A surgical trainer's mock power drill is a pistol-shaped shell in two halves that meet on its middle plane; design the half with the blind fixings, for 30 drills a year. Let z run back along the drill's axis and x down the grip. The shell sits on a 20 mm metal core from z = 14 to 70. The other half, on the -y side, is held to the core by two M3 screws at z = 54 and 64, and has M3 clearance holes for this half at x/z = 0/152, 110/121, 76/122 and 22/54. Between them the halves hold a trigger 27 mm long (x = 35 to 62) and 14 mm wide, with a 2 mm rim at z = 95 to 97. It swings 3.4° about a 3 x 20 mm pin at 14/93.5, on a lever 7 mm high and 8 mm wide, against a 5 mm spring at x = 41 that ends at z = 103, and an 8 mm cube switch at x = 54 that starts at z = 101. A gloved hand may push with 50 N, and the whole drill may weigh 0.3 kg.

Weight and feel decide this part: it must fill a hand like a power tool, yet leave room within 0.3 kg for the metal inside. It is a hollow nylon shell with 2 mm walls, printed from powder, smoothed and painted. Printing gives the rounded grip and all inner pockets without a mould, which 30 a year would not repay.

The body is 42 mm wide over both halves, and the grip reaches 124 mm from the axis. A half bore of 20.2 mm lies along the core, with solid material round its front end and a saddle near its rear, so a push across the axis goes straight into metal. The bore is open at both ends: a push along the axis goes through the shell's screws to the other half, and by its two screws into the core.

The trigger's surroundings are solid too, with the pockets cut into them. Its opening has 0.3 mm of play at the sides. The rim rests on the pocket's floor and stops on a roof sloped by 3.4°, so it lands flat. Half pockets locate pin, spring and switch, and closing the shell traps them. Four 10 mm bosses take brass M3 inserts, because threads in nylon would wear when the drill is opened.

CAD program (CadQuery, mm):

```python
"""Drill near half."""

import math
import cadquery as cq

insert_d, insert_length = 4, 4  # brass heat-set insert M3
shell_wall = 2
core_d = 20
core_z = (14, 70)
core_screws = (54, 64)
nose_d, nose_z = 28, (14, 40)
drill_body = [(38, -15, 15, 33), (48, -22, 21, 33), (125, -22, 21, 33), (163, -22, 21, 31), (167, -19, 18, 28)]  # z, crown, half width, belly
drill_grip = [(22, 84, 142, 17), (33, 85, 134, 16.5), (44, 87.5, 128.5, 15.5), (62, 91, 130, 15), (85, 95.5, 135, 15), (102, 98, 139, 15), (119, 101, 143, 15.5), (124, 105, 140, 12)]  # x, front, back, half width
drill_screws = [(0, 152), (110, 121), (76, 122), (22, 54)]
trigger_x = (35, 62)
trigger_wide = 14
trigger_back = 95
trigger_flange = 2
trigger_pivot, trigger_lever, trigger_pin, trigger_travel = (14, 93.5), (7, 8), (3, 20), 3.4  # lever: high, wide; travel in degrees
trigger_spring_x, trigger_spring, trigger_switch_x, trigger_switch = 41, (5, 0.5, 12, 16), 54, (8, 8, 8)  # spring: outside, wire, fitted, free
print_play = 0.3


def block(x, y, z):
    return cq.Workplane().box(x[1] - x[0], y[1] - y[0], z[1] - z[0], centered=False).translate((x[0], y[0], z[0]))


def drill_solid(wall):
    """The handpiece's outside, or with a wall the room inside it."""
    sections = []
    for k, (z, crown, half, belly) in enumerate(drill_body):
        z += wall * ((k == 0) + (k == 1) / 2 - (k == 4) - (k == 3) / 2)
        outline = cq.Workplane("XY", origin=((crown + belly) / 2, 0, z)).rect(belly - crown - 2 * wall, 2 * (half - wall))
        section = outline.val().fillet2D(half - wall - 0.5, outline.vertices("<X").vals())
        section = section.fillet2D(7 - wall, cq.Workplane(obj=section).vertices(">X").vals())
        sections.append(section)
    solid = cq.Workplane(obj=cq.Solid.makeLoft(sections, True))

    sections = []
    for k, (x, front, back, half) in enumerate(drill_grip):
        x -= wall * ((k == 7) + (k == 6) / 2)
        outline = cq.Workplane("YZ", origin=(x, 0, (front + back) / 2)).rect(2 * (half - wall), back - front - 2 * wall)
        sections.append(outline.val().fillet2D(0.7 * half - wall, outline.vertices().vals()))
    solid = solid.union(cq.Workplane(obj=cq.Solid.makeLoft(sections[:-1])))
    solid = solid.union(cq.Workplane(obj=cq.Solid.makeLoft(sections[-2:], True)))

    if not wall:
        nose = cq.Workplane(origin=(0, 0, nose_z[0])).circle(nose_d / 2).extrude(nose_z[1] - nose_z[0])
        solid = solid.union(nose.faces("<Z").edges().chamfer(1))
    return solid


trigger_face = trigger_back + trigger_flange
spring_seat = trigger_face - 6
switch_z = trigger_face + 4

(x0, x1), half, play = trigger_x, trigger_wide / 2, print_play
(high, wide), (pivot_x, pivot_z) = trigger_lever, trigger_pivot


def stop(x):
    """A point of the trigger's face, at the end of its travel."""
    angle = math.radians(trigger_travel)
    dx, dz = x - pivot_x, trigger_face - pivot_z
    return (pivot_x + dx * math.cos(angle) - dz * math.sin(angle), pivot_z + dx * math.sin(angle) + dz * math.cos(angle))


room = (
    drill_solid(shell_wall)
    .cut(cq.Workplane("XZ").pushPoints(drill_screws).circle(5).extrude(30, both=True))  # screw bosses
    .cut(block((-6, 6), (-30, 30), (core_screws[0] - 6, core_screws[1] + 5)))  # the core's saddle
    .cut(cq.Workplane("XZ").pushPoints([trigger_pivot]).circle(4).extrude(30, both=True))  # the trigger's pivot
    .cut(block((x0 - 5, x1 + 5), (-30, 30), (80, switch_z + trigger_switch[2] + 2)))  # the trigger's guide
)

drill = drill_solid(0).cut(room)
drill = drill.cut(cq.Workplane(origin=(0, 0, nose_z[0])).circle((core_d + 0.2) / 2).extrude(core_z[1] + 1 - nose_z[0]))
drill = drill.cut(block((x0 - play, x1 + 2 * play), (-half - play, half + play), (70, trigger_back)))

# the flange rests on its floor, and stops on its sloping roof
pocket = (
    cq.Workplane("XZ")
    .polyline([(x0 - 2 - 2 * play, trigger_back), (x1 + 2 + play, trigger_back), stop(x1 + 2 + 2 * play), stop(x0 - 2 - play)])
    .close()
    .extrude(half + 2 + play, both=True)
)
drill = drill.cut(pocket)
drill = drill.cut(block((pivot_x - high, x0 - 2), (-wide / 2 - play, wide / 2 + play), (pivot_z - high, pivot_z + high)))
drill = drill.cut(block((x0 - 2, x0), (-wide / 2 - play, wide / 2 + play), (pivot_z - high / 2 - play, trigger_back)))
drill = drill.cut(
    cq.Workplane("XZ").pushPoints([trigger_pivot]).circle((trigger_pin[0] + 0.1) / 2).extrude(trigger_pin[1] / 2 + 0.1, both=True)
)
drill = drill.cut(
    cq.Workplane(origin=(trigger_spring_x, 0, trigger_face))
    .circle((trigger_spring[0] + 0.8) / 2)
    .extrude(spring_seat + trigger_spring[2] - trigger_face)
)
wide, deep, high = trigger_switch
drill = drill.cut(
    block(
        (trigger_switch_x - wide / 2 - 0.15, trigger_switch_x + wide / 2 + 0.15),
        (-deep / 2 - 0.15, deep / 2 + 0.15),
        (switch_z - 0.1, switch_z + high + 0.1),
    )
)
drill = drill.cut(cq.Workplane(origin=(trigger_switch_x, 0, trigger_face)).circle(2.5).extrude(switch_z + high + 3 - trigger_face))

result = (
    drill
    .cut(block((-50, 150), (-50, 0), (0, 200)))
    .cut(cq.Workplane("XZ").pushPoints(drill_screws).circle(insert_d / 2).extrude(-insert_length - 2))
)
```
